Every palletizing arm we ship, 500 a year, must carry its type, serial number, payload, mass and supply data where an inspector can read them.

- Place: a flat, painted cast-iron face on the side of the base, about 74 mm wide and 80 mm high, leaning back 1.5°.
- The face has no holes, and none may be added.
- The data must outlast the paint around it, in resin dust and with regular wiping.
- Nothing may stand out far enough to catch a sleeve or a cloth.
- No mechanical load.

With no holes allowed, the plate is glued, so it should be light, flat and free of sharp corners that could be lifted. I cut it from 1 mm aluminium 6061. It measures 54 × 42 mm, which leaves about 10 mm or more of painted face on every side for placing it by eye.

The corners have a 3 mm radius, so a cloth slides past them. At 1 mm the edge hardly stands out, yet the sheet is stiff enough to stay flat while the glue sets. Anodising gives a hard surface that doesn't corrode under wiping. Ink on top of the anodising would wear off, so each robot's data is laser-marked in black into the anodised layer before its plate is glued on. The anodising is left undyed, so that the black stands out.

Laser cutting needs no tool, so another size for another market costs only a new file. The plate has no holes or folds: the whole front is free for the data.

The part in OpenSCAD (millimetres):

```openscad
// Rating plate.

$fn = 96;

thickness = 1;
length = 54;
width = 42;
corner = 3;

module centred(length, width, r) {
    offset(r = r)
        square([length - 2 * r, width - 2 * r], center = true);
}

// anodised undyed, then laser-marked in black with each robot's data, which has no depth to draw
linear_extrude(thickness)
    centred(length, width, corner);
```
